Front head of an air cylinder: it carries the cylinder on its bracket and guides the rod. Datum: rod axis at the barrel joint, distances forward.

- Bracket: face 21 mm off the axis; two M5 cap screws 53 mm apart, astride the axis, at 9.5 mm. A guard 25 mm off the axis, opposite, must stay clear. Height up to 75 mm.
- Barrel: register 37 H7, 3.2 deep; M4 threads on 28 (across) x 37 mm, for M4 x 45 screws entered 9.2 mm.
- Rod 12 mm; bush 14 r7 x 15, from 36 to 51 mm; wiper 22 x 5 ahead of it.
- Spring 23.6 mm outside; its seat's flange, 24 s7 x 2, lies from 34 to 36 mm.
- Stop ring 32 x 3.5, with a 33.2 mm bead at its back; it meets the piston 4.5 mm behind the joint.
- Breather disc 10 x 3, guard side.
- Thrust 962 N; no inside pressure.
- -10 to 80 °C, dusty; 300 a year.

The block joins many round seats on one axis to a flat bracket face. I saw it from 6061-T6 bar, turn both ends and mill the outline.

It is 42 mm wide, which puts the axis 21 mm off the bracket, and 67 mm high, which leaves 2.25 mm outside the M5 counterbores. These are 5.5 mm deep and hide the 5 mm heads. The wall between those counterbores and the M4 clearance holes is 1.3 mm.

A boss 32 mm across and 18 mm long holds the wiper and most of the bush. Behind them, a 25 mm pocket clears the spring by 0.7 mm a side, and a 24 mm step at its floor grips the seat's flange. The 36.98 mm spigot centres the barrel, and an undercut in its end catches the stop ring's bead. A 4 mm drilling leads from the pocket, just behind the flange, to a shallow room under the breather disc.

CAD program (FreeCAD, mm):

```python
"""Front block: x runs rearward from its front face, so the barrel joint is at x = 40; the bracket is at +Y, the guard at -Y."""

import FreeCAD as App
import Part
from FreeCAD import Vector

WIDTH = 42
EDGE_R = 1.5
EDGE_BREAK = 0.4
LEAD = 0.5  # lead-in of the seats and the spigot
BREAK = 0.2  # mouths of the M5 counterbores and the breather seat
BLOCK_L, BLOCK_H = 40, 67
BOSS_D, BOSS_L, BOSS_CHAMFER = 32, 18, 0.8
MOUNT_X, MOUNT_PITCH = 30.5, 53
MOUNT_D, MOUNT_CBORE_D, MOUNT_CBORE_DEPTH = 5.5, 9.5, 5.5  # for ISO 4762 M5 cap screws
SCREW_PITCH_Y, SCREW_PITCH_Z = 28, 37
SCREW_CLEAR_D, SCREW_CBORE_D, SCREW_CBORE_DEPTH = 4.5, 8, 4.2
BREATHER_X, BREATHER_D = 6.5, 10
BREATHER_T = 3
PLENUM_D, PLENUM_DEPTH = 8.5, 1  # room behind the disc
VENT_X, VENT_D = 8.5, 4  # its drilling, which opens behind the spring seat's flange
REGISTER_D, SPIGOT_L, SPIGOT_PLAY = 37, 3, 0.02
POCKET_D, POCKET_FLOOR, POCKET_STEP_D = 25, 4, 24  # spring pocket, with a step that grips the front spring seat
ROD_CLEAR_D = 12.6
FRONT_BUMPER_D = 32
BEAD_H = 0.6
BUMPER_PLAY, RECESS_DEPTH, UNDERCUT_W = 0.2, 2, 1.1
FRONT_RECESS_D = FRONT_BUMPER_D + BUMPER_PLAY
BUSH_D = 14
BUSH_L = 15
WIPER_D = 22
WIPER_SEAT_DEPTH = 5.5
SEAT_T = 2
SPRING_X = POCKET_FLOOR + SEAT_T
MOUNT_PLACES = [(MOUNT_X, z * MOUNT_PITCH / 2) for z in (1, -1)]
X, Y = Vector(1, 0, 0), Vector(0, 1, 0)


def half_section(points):
    """The face to revolve about the X axis, from points (diameter, place along the axis)."""
    corners = [Vector(s, 0, d / 2) for d, s in points]
    return Part.Face(Part.makePolygon(corners + corners[:1]))


def rims(part, axis, place, d):
    """The circular edges of diameter d at that place along the axis."""
    circles = [e for e in part.Edges if isinstance(e.Curve, Part.Circle)]
    return [e for e in circles if abs(2 * e.Curve.Radius - d) < 1e-3 and abs(e.Curve.Center.dot(axis) - place) < 1e-3]


def bumper_recess(d, floor, way):
    """Points (diameter, place) from the floor of a bumper's recess to its mouth, which lies that way along the axis."""
    return [(d + 2 * BEAD_H, floor), (d + 2 * BEAD_H, floor + way * UNDERCUT_W), (d, floor + way * UNDERCUT_W), (d, floor + way * RECESS_DEPTH)]


def counterbore(d, depth, cbore_d, cbore_depth, place, axis):
    """The tool for a counterbored hole that starts at place and runs along the axis."""
    hole = Part.makeCylinder(d / 2, depth, place, axis)
    return hole.fuse(Part.makeCylinder(cbore_d / 2, cbore_depth, place, axis))


spigot_d, spigot_end = REGISTER_D - SPIGOT_PLAY, BLOCK_L + SPIGOT_L
block = Part.makeBox(BLOCK_L, WIDTH, BLOCK_H, Vector(0, -WIDTH / 2, -BLOCK_H / 2))
block = block.makeFillet(EDGE_R, [e for e in block.Edges if abs(e.CenterOfMass.x - BLOCK_L / 2) < 1e-3])
block = block.makeChamfer(EDGE_BREAK, [e for e in block.Edges if abs(e.CenterOfMass.x - BLOCK_L / 2) > 1])

# Boss in front, centring spigot behind
boss = Part.makeCylinder(BOSS_D / 2, BOSS_L, Vector(-BOSS_L, 0, 0), X)
spigot = Part.makeCylinder(spigot_d / 2, SPIGOT_L, Vector(BLOCK_L, 0, 0), X)
block = block.fuse(boss).fuse(spigot).removeSplitter()
block = block.makeChamfer(BOSS_CHAMFER, rims(block, X, -BOSS_L, BOSS_D))
block = block.makeChamfer(LEAD, rims(block, X, spigot_end, spigot_d))

# Wiper seat, rod passage, bush seat, spring pocket and bumper seat
steps = [
    (0, -BOSS_L), (WIPER_D, -BOSS_L), (WIPER_D, WIPER_SEAT_DEPTH - BOSS_L), (ROD_CLEAR_D, WIPER_SEAT_DEPTH - BOSS_L),
    (ROD_CLEAR_D, POCKET_FLOOR - BUSH_L), (BUSH_D, POCKET_FLOOR - BUSH_L), (BUSH_D, POCKET_FLOOR),
    (POCKET_STEP_D, POCKET_FLOOR), (POCKET_STEP_D, SPRING_X), (POCKET_D, SPRING_X + LEAD), (POCKET_D, spigot_end - RECESS_DEPTH),
    *bumper_recess(FRONT_RECESS_D, spigot_end - RECESS_DEPTH, 1), (0, spigot_end),
]
block = block.cut(half_section(steps).revolve(Vector(0, 0, 0), X, 360)).removeSplitter()
for place, d in ((-BOSS_L, WIPER_D), (POCKET_FLOOR, BUSH_D), (spigot_end - RECESS_DEPTH, POCKET_D)):
    block = block.makeChamfer(LEAD, rims(block, X, place, d))
block = block.makeChamfer(EDGE_BREAK, rims(block, X, spigot_end, FRONT_RECESS_D))

# Cover screws
for y in (-SCREW_PITCH_Y / 2, SCREW_PITCH_Y / 2):
    for z in (-SCREW_PITCH_Z / 2, SCREW_PITCH_Z / 2):
        block = block.cut(counterbore(SCREW_CLEAR_D, BLOCK_L, SCREW_CBORE_D, SCREW_CBORE_DEPTH, Vector(0, y, z), X))

# Mounting holes and breather, from the guard side
side = -WIDTH / 2
for x, z in MOUNT_PLACES:
    block = block.cut(counterbore(MOUNT_D, WIDTH, MOUNT_CBORE_D, MOUNT_CBORE_DEPTH, Vector(x, side, z), Y))
block = block.cut(counterbore(PLENUM_D, BREATHER_T + PLENUM_DEPTH, BREATHER_D, BREATHER_T, Vector(BREATHER_X, side, 0), Y))
block = block.cut(Part.makeCylinder(VENT_D / 2, WIDTH / 2, Vector(VENT_X, side, 0), Y)).removeSplitter()
block = block.makeChamfer(BREAK, rims(block, Y, side, MOUNT_CBORE_D) + rims(block, Y, side, BREATHER_D))

result = block
Part.show(result)
```
